An artificial thumb hinges on this bracket, which itself swings between two lugs to -45, 0 or 30 degrees after a lift of 2 mm; 100 a year, under a silicone sleeve. From the swing axis and the lower lug's top, the upper lug is at 30 mm with a fixed 3 mm pivot pin that reaches 4.4 mm down, the lower has a 3 mm pivot hole and three latch holes on a 7.5 mm radius, ends within 11.5 mm in front of the axis and carries a 2 mm pin, 4 mm high and 5.5 mm from the axis, that stops the swing against the bracket's back, and the thumb's hinge lies 17 mm forward and 5 mm up, in a fork 8.2 mm wide with a 3 mm pin and a cross pin 6.7 mm from the hinge that must find a stop when the thumb opens. The closing cord, 173 N, crosses the axis 21 mm up, from a pulley whose rim comes within 5 mm of the axis between 13.5 and 21.5 mm; the thumb gives 2.2 N m at its hinge and up to 3 N m about the swing axis, and its return cord is tied to the bracket.

Everything lies in one plane, so the bracket is a side view milled from 7075 aluminium, 8 mm thick to fit the fork, with cross holes drilled in a jig.

It is 28 mm high between lugs 30 mm apart, which leaves the 2 mm lift. The lower pivot and a latch pin are pressed in from below; at 7.5 mm, 3 N m puts 400 N on the latch pin. The upper hole slides on its fixed pin. A 4.5 mm cross hole takes a bush for the thumb's hinge.

Behind the axis the body is 3.4 mm deep, and its corners would swing through 5.2 mm and hit the pulley. A waist brings them in to 4.7 mm. At the cord's height a notch and a 5 mm seat hold a smooth eyelet, whose mouth is near the axis, so the cord's pull hardly turns the bracket. A cross pin then guides the cord to the thumb.

A toe below the hinge stops the open thumb, and a small hole through it ties the return cord. The thumb's cross pin lands over that hole's mouth, where a plain toe would leave 0.3 mm for the 0.6 mm cord and nip it. So the toe's front has a groove 1 mm wide and 0.8 mm deep, with smooth edges, from the hole up to the round under the hinge.

The part in CadQuery (millimetres):

```python
"""Thumb bracket. The swing axis is x = y = 0, the lower lug's top is z = 81, and forward is -y."""

import cadquery as cq

PX = (1, 0, 0)
PY = (0, 1, 0)
NY = (0, -1, 0)
PZ = (0, 0, 1)
NZ = (0, 0, -1)
PRESS = 0.02
LEAD_IN = 0.3
PULLEY_PIN = 2
EYELET_D = 2.5
THUMB_HINGE = (-17, 86)
LUG_Z = (77, 111)
LUG_T = (4, 3.6)
BRACKET_W = 8
BRACKET_TAIL = 3.4  # behind the two pivots
BRACKET_WAIST = (2.5, 89)  # y, and the z from which it clears the mount's pulley
PIVOT_PIN = 3
THUMB_BUSH = 4.5
THUMB_CORD_Z = 102
BRACKET_NOTCH = (0.5, THUMB_CORD_Z - 3.5, THUMB_CORD_Z + 3.5)  # floor, from z, to z
BRACKET_WINDOW = (-6.5, 92.5, 7)  # y, z, diameter
FAIRLEAD_D = 5
FAIRLEAD_L = 4
LATCH_R, LATCH_PIN, LATCH_PIN_L, LATCH_DEPTH, LATCH_LIFT = 7.5, 2.5, 8, 1.8, 2
SWING_PIN_SEAT = 5


def prism(points, width=BRACKET_W):
    """A polygon of (y, z) extruded along x, centred on x = 0; a third number rounds that corner."""
    body = cq.Workplane("YZ", origin=(-width / 2, 0, 0)).polyline([p[:2] for p in points]).close().extrude(width)
    for p in points:
        if len(p) > 2:
            body = body.edges(cq.selectors.NearestToPointSelector((0, p[0], p[1]))).fillet(p[2])
    return body


def rectangle(u0, u1, v0, v1, r):
    return [(u, v, r) for u, v in ((u0, v0), (u1, v0), (u1, v1), (u0, v1))]


DRILL_POINT = 0.3  # height of a 118 degree point, in diameters


def drill(at, along, d, depth, sink=0):
    """The cutter for a hole: diameter and full depth, countersink diameter."""
    wall = [(sink / 2, -0.5), (sink / 2, 0), (d / 2, (sink - d) / 2)] if sink else [(d / 2, -0.01)]
    profile = [(0, wall[0][1]), *wall, (d / 2, depth), (0, depth + DRILL_POINT * d)]
    cutter = cq.Workplane("XZ").polyline(profile).close().revolve(360, (0, 0), (0, 1))
    return cutter.val().moved(cq.Location(cq.Plane(origin=at, normal=along)))


def reamed(at, along, d, depth):
    """Its mouth, where the pin or bush goes in, is chamfered."""
    return drill(at, along, d, depth, sink=round(d + 2 * LEAD_IN, 1))


BRACKET_Z = (LUG_Z[0] + LUG_T[0], LUG_Z[1] - LATCH_LIFT)
BRACKET_GUIDE = (-6, THUMB_CORD_Z - 1.3)

(z0, z1), (y, z), (floor, *notch) = BRACKET_Z, THUMB_HINGE, BRACKET_NOTCH
r = z - z0

holes = [
    reamed((0, 0, z0), PZ, PIVOT_PIN - PRESS, SWING_PIN_SEAT),
    reamed((0, 0, z1), NZ, PIVOT_PIN + 0.03, 4.6),
    reamed((0, -LATCH_R, z0), PZ, LATCH_PIN - PRESS, LATCH_PIN_L - LATCH_DEPTH),
    drill((0, floor, THUMB_CORD_Z), NY, FAIRLEAD_D + 0.05, FAIRLEAD_L),
    drill((0, floor - FAIRLEAD_L, THUMB_CORD_Z), NY, EYELET_D, 6),
    reamed((-BRACKET_W / 2, y, z), PX, THUMB_BUSH, BRACKET_W),
    drill((-BRACKET_W / 2, *BRACKET_WINDOW[:2]), PX, BRACKET_WINDOW[2], BRACKET_W),
    reamed((-BRACKET_W / 2, *BRACKET_GUIDE), PX, PULLEY_PIN - PRESS, BRACKET_W),
    drill((0, y - 4, z0 - 0.8), PY, 1.2, 7),
]

# stops the open thumb and holds its return cord
bracket = prism([(y - 2, z0 + 1), (y - 2.7, z0 - 2.5, 0.5), (y + 1.5, z0 - 2.5, 0.5), (y + 1.5, z0 + 1)])
# the return cord's way past the thumb's cross pin, 0.8 deep; smooth its edges
bracket = bracket.cut(prism([(y - 4, z0 - 0.8), (y - 1.54, z0 - 0.8), (y - 1.08, z0 + 1.5), (y - 4, z0 + 1.5)], 1))
# The body comes after the groove, so that the round under the hinge stays whole
bracket = bracket.union(
    prism([(BRACKET_TAIL, z0, 0.5), (BRACKET_TAIL, z1, 0.5), (-6.3, z1, 1.5), (-9, 99.5, 3), (y - r, z + 2.5, r), (y - r, z0, r)])
)
bracket = bracket.cut(prism(rectangle(BRACKET_WAIST[0], BRACKET_TAIL + 3, BRACKET_WAIST[1], THUMB_CORD_Z, 1.6)))
# the cord bends on the swing axis, so its pull doesn't turn the bracket
bracket = bracket.cut(prism(rectangle(floor, BRACKET_TAIL + 3, *notch, 1.6)))
for hole in holes:
    bracket = bracket.cut(hole)

result = bracket
```
